Between the wheels, each side of a workshop cart needs a removable cover over the frame. It hangs on upright posts that already carry M8 threaded inserts: columns at the middle of the cart and 780 mm to each side, with inserts 170, 455 and 740 mm above the floor. The neighbouring covers meet it at seams 800 mm each side of the middle, and there must be a visible gap. The deck's underside is at 784 mm, and the lower edge should stay about 100 mm off the floor. It carries no deck load, only its own weight and the odd knock from people and trolleys. Plan on 60 a year.

A flat 3 mm sheet of S235 is enough, since the posts back it every 780 mm. It is laser-cut in one pass, with no folds, so it lies flat against the posts and can be replaced cheaply after a knock.

The sheet is 1596 mm long, which leaves 2 mm to each seam line and so a 4 mm gap between covers. It is 683 mm high and stops 1 mm below the deck plate. Nine holes of 9 mm match the inserts and give the M8 screws half a millimetre of play all round. Corners are rounded to 3 mm for the hands that lift it. It weighs about 26 kg (1.6 × 0.68 m × 3 mm), so taking it off is better done by two people.

CAD program (FreeCAD, mm):

```python
"""Middle cover."""

import FreeCAD as App
import Part
from FreeCAD import Vector

LENGTH = 5500
HEIGHT = 800
PLATE = 16
SHEET = 3
END_RETURN = 50
UNDER = HEIGHT - PLATE
SIDES = (-1, 1)
CLEAR = {3: 3.2, 4: 4.5, 5: 5.5, 6: 6.6, 8: 9, 10: 11, 12: 13.5, 16: 17.5, 24: 25}
SKIRT_Y, SKIRT_Z = LENGTH / 2 - END_RETURN, 100
SEAM_Y, SEAM_GAP, COVER_SCREW_ZS = 800, 4, (170, 455, 740)
POST = (40, 40, 4)
SEAM_POST = (80, 40, 4)
POST_YS = (POST[0] / 2 - SKIRT_Y, -1850, 0, 1850, SKIRT_Y - POST[0] / 2)
COVER_SCREW_YS = sorted([*POST_YS, *(end * SEAM_Y + way * SEAM_POST[0] / 4 for end in SIDES for way in SIDES)])

y0 = -SEAM_Y
y1 = SEAM_Y

cover = Part.makeBox(y1 - y0 - SEAM_GAP, UNDER - SKIRT_Z - 1, SHEET, Vector(y0 + SEAM_GAP / 2, SKIRT_Z, 0))
corners = [e for e in cover.Edges if abs(e.Length - SHEET) < 1e-6]
cover = cover.makeFillet(3, corners)

holes = [
    Part.makeCylinder(CLEAR[8] / 2, SHEET + 2, Vector(y, z, -1))
    for y in COVER_SCREW_YS if y0 < y < y1
    for z in COVER_SCREW_ZS
]
cover = cover.cut(holes)

result = cover
Part.show(result)
```
